We need the stub shaft on which a small camera head tilts, one on each side of the head's aluminium mount.

Measure outwards from the side face of the mount. The mount has a 5 mm hole, 5 mm deep, with a 3 mm passage beyond it. A 686 bearing (bore 6 mm, inner ring 8.2 mm across, 5 mm wide) starts 3 mm out. Outboard of it, from 9 mm to 13.3 mm at most, a motor rotor or an encoder ring with a 6.04 mm bore is bonded on. Camera leads in a 3 mm sleeve must pass through the middle on one side; keep both sides the same.

The head weighs about 0.15 kg, and the launch gives it 14 g. It turns through 100° and must have no play. 120 pieces a year.

Everything here is round and on one axis, so it is turned, from both ends, in 7075.

The inner peg is 5.03 mm in the 5 mm hole. That press fit holds it without a screw and leaves the middle free for a 3 mm bore right through. The peg is 4.5 mm long, half a millimetre short of the hole's depth, so the collar seats on the mount's face and sets the position.

The collar is 3 mm long and 8 mm across. It puts the bearing where it belongs and, being smaller than the 8.2 mm inner ring, touches only that ring. From there a journal runs to 13.5 mm and carries both the bearing and the ring outside it. At the bearing's nominal 6 mm, one turned 0.01 mm under size would have play. So it is made 6.001 to 6.006 mm, and drawn at the middle of these limits: the bearing's bore is 5.992 to 6 mm, so the fit is always a light press, by 0.001 to 0.014 mm, and the 6.04 mm ring still slides on.

Half the head's 21 N acts 5.5 mm from the mount. On the hollow peg that is 10.5 × 5.5 / 10.9 = 5.3 MPa, so the bore costs nothing that matters. Small chamfers at both ends start the fits.

The part in build123d (millimetres):

```python
"""Trunnion."""

from functools import cache
from build123d import *

def polygon(points):
    return Face(Wire.make_polygon(points))


def turned(profile, mode=Mode.ADD, place=Location()):
    """Revolves a closed (radius, z) profile about z."""
    add(place * Solid.revolve(polygon([(r, 0, z) for r, z in profile]), 360, Axis.Z), mode=mode)


BEARINGS = {"686": (6, 13, 5, 8.2), "6801": (12, 21, 5, 14.9), "624": (4, 13, 5, 6.9), "6901": (12, 24, 6, 15.8)}  # bore, outside, width, inner ring
CAMERA_MOUNT_HALF = 22
TRUNNION_D, TRUNNION_DEEP, TRUNNION_BORE = 5, 5, 3
ARM_X = 25
ARM_THICK = 10.5
TRUNNION_GRIP = 0.03
JOURNAL_GRIP = 0.0035  # over the bearing's nominal bore; the journal's limits are 6.001 and 6.006
TRUNNION_SHOULDER, TRUNNION_END = ARM_X - CAMERA_MOUNT_HALF, ARM_X + ARM_THICK - CAMERA_MOUNT_HALF


@cache
def make_trunnion():
    """z = 0 is the side of the camera mount."""
    peg, r = (TRUNNION_D + TRUNNION_GRIP) / 2, (BEARINGS["686"][0] + JOURNAL_GRIP) / 2
    with BuildPart() as trunnion:
        turned([(TRUNNION_BORE / 2, 0.5 - TRUNNION_DEEP), (peg - 0.3, 0.5 - TRUNNION_DEEP), (peg, 0.8 - TRUNNION_DEEP), (peg, 0), (4, 0), (4, TRUNNION_SHOULDER), (r, TRUNNION_SHOULDER),
                (r, TRUNNION_END - 0.3), (r - 0.3, TRUNNION_END), (TRUNNION_BORE / 2, TRUNNION_END)])
    return trunnion.part


result = make_trunnion()
```
